- Lets a differential's bevel planet turn on its fixed pin, and takes the planet's end thrust.
- Pin: hardened steel, 44.90 mm diameter, with flats that bring oil.
- Planet: steel, bore 53 mm and 50 mm long, back face 75 mm across.
- Behind that face, 2.1 mm away, stands the flat cast-iron side of the yoke, which doesn't turn with the planet.
- Speed on the pin: up to about 500 rpm.
- Worst load, in a jam: 795 N m shared by two planets at 52.6 mm radius is 7.56 kN a mesh. Each planet has two meshes, so 15.1 kN across the pin and 2 x 7.56 x tan 20° x sin 45° = 3.9 kN toward the yoke.
- It must stay fast in the planet and be replaceable by the owner's fitters.
- 120 a year.

Steel would seize on the steel pin, so a bronze piece goes between them: CuSn12, turned and ground.

The flange makes bush and thrust washer one piece. It is 2 mm thick, which leaves 0.1 mm of end play to the yoke, and 72 mm across, just inside the planet's back face. In a jam it carries 3.9 kN on about 2,250 mm², or 1.7 MPa. The bore runs the full 52 mm and sees 15,100 / (45 x 50.4) = 6.7 MPa.

The outside is 53.045 mm, so it presses into the 53 mm bore and turns with the planet. Pressing closes the 45 mm bore by about 0.04 mm. What remains over the 44.90 mm pin is 0.06 mm of running clearance, with no reaming after assembly.

Chamfers of 0.8 mm at both mouths lead the pin in. A worn bush is pressed out and a new one pressed in, and the gear is kept.

CAD program (OpenSCAD, mm):

```openscad
// Planet bush.

$fn = 192;

TIGHT = 0.015;
MOUTH = 0.8;  // chamfer at both mouths of the bore, to lead the pin in
EDGE = 0.5;   // chamfer of the outer ends
MITRE_BACK = 100;
MITRE_TOE = 48;

module flanged_bush(d, hole, length, flange, thick) {
    r = (d + 3 * TIGHT) / 2;
    bore = hole / 2;
    rim = flange / 2;

    rotate_extrude()
        polygon([
            [bore + MOUTH, -length],
            [r - EDGE, -length],
            [r, -length + EDGE],
            [r, -thick],
            [rim, -thick],
            [rim, -EDGE],
            [rim - EDGE, 0],
            [bore + MOUTH, 0],
            [bore, -MOUTH],
            [bore, -length + MOUTH]
        ]);
}

flanged_bush(d = 53, hole = 45, length = MITRE_BACK - MITRE_TOE, flange = 72, thick = 2);
```
